To light the plasma in a quartz cup 160 across, a winding round it must resonate at 13.56 MHz with 33 to 49 pF, of which the capacitors give 19 to 35 and strays the other 14 or so, which means 2.8 to 4.2 µH, ideally 3.7. It lies between cage plates 92 apart and is held by four PTFE combs along the cup; from the cup's axis and the cage's mid-length, two soldered lugs with sockets 4.2 wide and 10 deep open towards it 67 to the right, one 86 below the axis and 36 forward, the other 86 above and 36 back. Before the plasma strikes it carries 5.5 A, so 5.5 x 315 ohms = 1.7 kV stands across it; only air cools it, and 300 are needed a year.

The inductance and the two lugs settle this winding. It is 4 mm copper rod, wound on a mandrel with a straight lead at each end.

The centre line has a radius of 86, which leaves 4 between wire and glass. There are 4.5 turns over 72. Wheeler's formula gives about 3.9 µH for them, close to the 3.7 wanted and inside the capacitors' range. The exact value is still to be measured.

The half turn matters: it ends the winding at the top when it starts at the bottom, so both leads run to the right, where the lugs are. Each lead is 77 long, 67 to the lug's mouth and 10 inside it.

A pitch of 16 leaves 12 of air between turns that differ by 1.7 / 4.5 = 0.4 kV.

The current keeps to the rod's outer 0.02 mm, and the solid core keeps the coil's shape between the combs.

CAD program (FreeCAD, mm):

```python
"""RF coil.

The origin lies on the cup's axis at the winding's front end, 36 forward of the cage's mid-length.
As fitted, x points down, y (here called BACK) to the left and z to the rear.
"""

import FreeCAD as App
import Part
from FreeCAD import Vector

BACK = Vector(0, 1, 0)
COIL_R = 86
COIL_WIRE = 4
COIL_PITCH = 16
COIL_TURNS = 4.5
COIL_L = COIL_PITCH * COIL_TURNS
LEAD_REACH = 84  # from the chamber's axis to the lugs' screws
LUG_HOLE_AT = 17
LUG_SOCKET = 10
COIL_LEAD = LEAD_REACH - LUG_HOLE_AT + LUG_SOCKET

turns = Part.Wire(Part.makeHelix(COIL_PITCH, COIL_L, COIL_R).Edges)
profile = Part.Wire(Part.makeCircle(COIL_WIRE / 2, Vector(COIL_R, 0, 0), BACK))
coil = turns.makePipeShell([profile], True, True)

# both ends of the wire face -y, which is to the right as fitted
ends = [f for f in coil.Faces if isinstance(f.Surface, Part.Plane)]
leads = [end.extrude(BACK * -COIL_LEAD) for end in ends]

result = coil.multiFuse(leads)
Part.show(result)
```
